When a robot's power fails, its thigh swings up until something stops it. Please design what carries the rubber buffer there.

Datum: the leg's centre line (y) and the height over the lift axis (z). The part lies on the body side of an upright 3 mm bracket web, which is about 24 mm wide at z = 28. M2.5 clearance holes go through the web at y ±6, z = 28, with servo threads behind them. The buffer is 10 mm across and must be centred at y = -21.5, z = 28, beside the web. The thigh presses it towards the body, so away from the web, with an estimated 170 N. A deck's top surface lies at z = 21, and the part swings over it.

We build 30 a year, for damp and gritty caves.

The buffer hangs beside the web, so the plate is a cantilever held by two screws. The force pulls it off the web, and the worst section is at the nearer screw: 170 N x 15.5 mm = 2.6 N m. There the plate is 13.9 mm wide less a 2.8 mm hole. At 2 mm thick that gives about 360 MPa. 5052 sheet would stay bent; 7075-T6, with a yield near 500 MPa, does not. A flat laser-cut part is all the shape needs. It is anodised after cutting, because bare 7075 pits in the damp.

The end round the buffer has a 6 mm radius, 1 mm more than the rubber. From there the plate widens to 16 mm over 33 mm, towards the screws where the moment is largest. It runs on past the far screw, so its tail can bear on the web. The outline is turned by about 3.5 degrees to make the lower edge level at z = 22, which clears the deck by 1 mm.

CAD program (FreeCAD, mm):

```python
"""Stop plate. Lies across the bracket's web, with the buffer that the thigh plate meets when it is upright. Y is the height over the lift axis."""

import math
import FreeCAD as App
import Part
from FreeCAD import Vector

SHEET = 2              # the plate's thickness, and the radius of its tail corners
FLANK_HOLE_X = (-28, -4)
FLANK_HOLE_Z = 6
M25_CLEAR = 2.8
STOP_AT = (-21.5, -FLANK_HOLE_X[0])         # the buffer's centre, across the leg and up: in line with the thigh plate that meets it
STOP_L, STOP_W, STOP_TIP = 33, 16, 6
sin = lambda a: math.sin(math.radians(a))
cos = lambda a: math.cos(math.radians(a))
STOP_HOLES = [Vector(y, -FLANK_HOLE_X[0], 0) for y in (-FLANK_HOLE_Z, FLANK_HOLE_Z)]


def tapered(r, length, width):
    """A round end about the origin, with straight flanks to a square end along X."""
    tip = Vector(length, width / 2, 0)
    touch = math.degrees(math.atan2(tip.y, tip.x) + math.acos(r / tip.Length))
    x, y = r * cos(touch), r * sin(touch)
    flanks = Part.makePolygon([Vector(x, -y, 0), Vector(tip.x, -tip.y, 0), tip, Vector(x, y, 0)])
    end = Part.Arc(Vector(x, y, 0), Vector(-r, 0, 0), Vector(x, -y, 0)).toShape()
    return Part.Face(Part.Wire(flanks.Edges + [end]))


outline = tapered(STOP_TIP, STOP_L, STOP_W)
plate = outline.extrude(Vector(0, 0, SHEET))
tail_corners = [e for e in plate.Edges
                if abs(e.CenterOfMass.x - STOP_L) < 0.01 and abs(e.CenterOfMass.z - SHEET / 2) < 0.01]
plate = plate.makeFillet(SHEET, tail_corners)
plate.Placement = App.Placement(
    Vector(*STOP_AT, 0),
    App.Rotation(Vector(0, 0, 1), math.degrees(math.atan2(STOP_W / 2 - STOP_TIP, STOP_L))))  # the lower edge is level, just over the deck
for at in STOP_HOLES:
    plate = plate.cut(Part.makeCylinder(M25_CLEAR / 2, SHEET, at))

result = plate
Part.show(result)
```
